- Carries a 35 g action camera on top of a quadcopter and lets the pilot set its tilt.
- Datum: craft centre on the roof's upper face, x forward, y left, z up.
- Camera side: a tongue 5.5 mm thick on the centreline, its end rounded to 3.5 mm about an M2 cross-bolt.
- Roof side: a 1.5 mm plate. Under it are M2 threaded posts at (21, ±9.3), whose 8 mm screws must enter at least 4 mm. Free M2 holes lie at (10, ±10).
- Two frame tips stand at x = 30; stay behind them.
- Full throttle loads the bolt with 2.6 N. Crashes throw the camera about, and the mount should give and recover.
- 5,000 a year, outdoors.

The mount should give and recover, which calls for an elastomer: TPU, injection moulded. A 3 mm base spreads over all four screw points. At the posts the heads sit in counterbores 2.2 mm above the roof, so an 8 mm screw gets 8 - 2.2 - 1.5 = 4.3 mm of thread.

Two lugs, 7 mm long and 3 mm thick before draft, take the tongue between them. The bolt hole is 9.8 mm up and the floor of the gap 5.5 mm up, so the rounded tongue swings with 0.8 mm to spare. If the 2.6 N acts sideways at the bolt, the lugs bend over 4.3 mm and see about 0.5 MPa.

The base has 1 degree of draft and the lugs half a degree, so the part leaves the mould upward. Only the cross hole needs a side pin. The lug roots are blended, since that is where they flex.

The part in build123d (millimetres):

```python
"""Camera mount."""

from build123d import *

M2_CLEAR = 2.2
SPARE = 20
FRONT_POST, REAR_POST = (21, 9.3), (-24.5, 10)
MOUNT_T, MOUNT_SEAT, SEAT_D, DRAFT, MOUNT_EDGE, MOUNT_BLEND = 3, 2.2, 4, 1, 0.5, 0.8
MOUNT_OUTLINE = [(22.5, 4.6, 0), (29.3, 7, 1), (29.3, 11, 1.5), (6.8, 13.3, 3), (6.8, 7.5, 2), (9.5, 4.5, 2)]
LUG_X, LUG_L, LUG_T, LUG_GAP, LUG_H, LUG_R, LUG_HOLE_H, WEB_H = 19.5, 7, 3, 5.5, 13.3, 2.5, 9.8, 5.5
SIDES = (-1, 1)


def flipped(corners, sx=1, sy=1):
    """The corners mirrored, still running anticlockwise."""
    return [(sx * x, sy * y, r) for x, y, r in corners][::sx * sy]


def both_sides(corners):
    return corners + flipped(corners, sy=-1)


def rounded(corners):
    """A sketch through corners (x, y, radius)."""
    with BuildSketch() as sketch:
        with BuildLine():
            FilletPolyline(*[c[:2] for c in corners], radius=[c[2] for c in corners], close=True)
        make_face()
    return sketch.sketch


POSTS = [(x, s * y) for x, y in (FRONT_POST, REAR_POST) for s in SIDES]
MOUNT_BOLTS = [(SPARE / 2, s * SPARE / 2) for s in SIDES]


def edges_at(part, z):
    return part.edges().filter_by(lambda e: all(abs((e @ t).Z - z) < 1e-3 for t in (0, 0.5, 1)))


with BuildPart() as fork:
    with BuildSketch():
        with Locations((LUG_X, 0)):
            Rectangle(LUG_L, LUG_GAP + 2 * LUG_T)
    extrude(amount=LUG_H, taper=DRAFT / 2)
    fillet(edges_at(fork, LUG_H).filter_by(Axis.Y), LUG_R)
    fillet([edge for s in SIDES for edge in fork.faces().sort_by(Axis.Y)[min(s, 0)].edges() if edge.center().Z > 1], MOUNT_EDGE)
    with BuildSketch(Plane.YZ.offset(LUG_X)) as gap:
        with Locations((0, WEB_H)):
            Trapezoid(LUG_GAP, LUG_H, 90 + DRAFT / 2, align=(Align.CENTER, Align.MIN))
        fillet(gap.vertices().group_by(Axis.Y)[0], MOUNT_EDGE)
    extrude(amount=LUG_L, both=True, mode=Mode.SUBTRACT)
with BuildPart() as mount:
    extrude(rounded(both_sides(MOUNT_OUTLINE)), MOUNT_T, taper=DRAFT)
    fillet(edges_at(mount, MOUNT_T), MOUNT_EDGE)
    add(fork.part)
    fillet(edges_at(mount, MOUNT_T).filter_by(lambda e: fork.part.is_inside(e @ 0.5)), MOUNT_BLEND)
    with Locations((LUG_X, 0, LUG_HOLE_H)):
        Cylinder(M2_CLEAR / 2, LUG_GAP + 2 * LUG_T, rotation=(90, 0, 0), mode=Mode.SUBTRACT)
    with Locations(*[(x, y, MOUNT_T) for x, y in POSTS[:2]]):
        CounterBoreHole(M2_CLEAR / 2, SEAT_D / 2, MOUNT_T - MOUNT_SEAT, MOUNT_T)
    with Locations(*MOUNT_BOLTS):
        Hole(M2_CLEAR / 2)

result = mount.part
```
